- Front cover of a small tilting camera head on a robot; it keeps the camera board in its case.
- Datum: the lens's centre, x across and z up, on the case's front face.
- Case front: 35 x 33 mm, corners of 3 mm. It has 1.8 mm pilot holes, 6 mm deep, at (±13.5, ±12.5) for 2.2 mm tapping screws.
- The board, 30 x 19 mm, lies flush in the case's pocket and can shift by 0.2 mm each way.
- From the board stand, 3.6 mm proud: the lens, 12 mm across, at (0, 0); two lamps, 7 mm, at (-10, ±6); a light sensor, 3 mm, at (10.5, 0).
- It meets grit and knocks from the front.
- 100 a year.

The case's pocket already places the board, so the face must only clear what stands out of it. A face that also tried to locate the lens would fight the pocket.

Each opening is 0.6 mm larger than its part: 12.6, 7.6 twice and 3.6 mm. Straight across or up, the 0.3 mm all round covers the board's shift of 0.2 mm and the 0.1 mm that the face can move on its screws in their 2.4 mm holes; cornerwise the face may nudge the board by 0.1 mm. More play would eat into the thinnest webs: 11.66 - 6.3 - 3.8 = 1.56 mm between lens and lamp, and 7.38 - 3.8 - 2.3 = 1.28 mm between a lamp and the nearest screw's counterbore.

At 4 mm the face stands 0.4 mm proud of the lens, so a flat obstacle touches the face first. The screw heads sit in counterbores 2 mm deep, with 2 mm of material under them.

It is printed solid in PETG on its flat back, with a 0.6 mm chamfer round the front. A hundred small plates a year justify no mould.

The part in CadQuery (millimetres):

```python
"""Camera face. The origin lies on the head's tilt axis, 12 mm straight behind the brief's datum; the front looks to -y."""

import cadquery as cq

TILT_AXIS = (-198, 108)
CAMERA_FRONT = -214
CAMERA_SIZE, CAMERA_FACE_T, CAMERA_R = (35, 33), 4, 3
CAMERA_SCREWS = [(x, z) for x in (-13.5, 13.5) for z in (-12.5, 12.5)]
CAMERA_EYES = [(0, 0, 12), (-10, 6, 7), (-10, -6, 7), (10.5, 0, 3)]  # lens, two lamps, light sensor: x, z, d
CAMERA_EYE_PLAY = 0.6  # on the diameter of their holes in the face; the case's pocket locates the board

FACE_Y = CAMERA_FRONT - TILT_AXIS[0]
CASE_Y = FACE_Y + CAMERA_FACE_T

front = cq.Workplane("XZ", origin=(0, FACE_Y, 0))

face = (
    cq.Workplane("XZ", origin=(0, CASE_Y, 0))
    .rect(*CAMERA_SIZE)
    .extrude(CAMERA_FACE_T)
    .edges("|Y")
    .fillet(CAMERA_R)
    .faces("<Y")
    .edges()
    .chamfer(0.6)
)
for x, z, d in CAMERA_EYES:
    face = face.copyWorkplane(front).pushPoints([(x, z)]).hole(d + CAMERA_EYE_PLAY)
face = face.copyWorkplane(front).pushPoints(CAMERA_SCREWS).cboreHole(2.4, 4.6, 2)

result = face
```
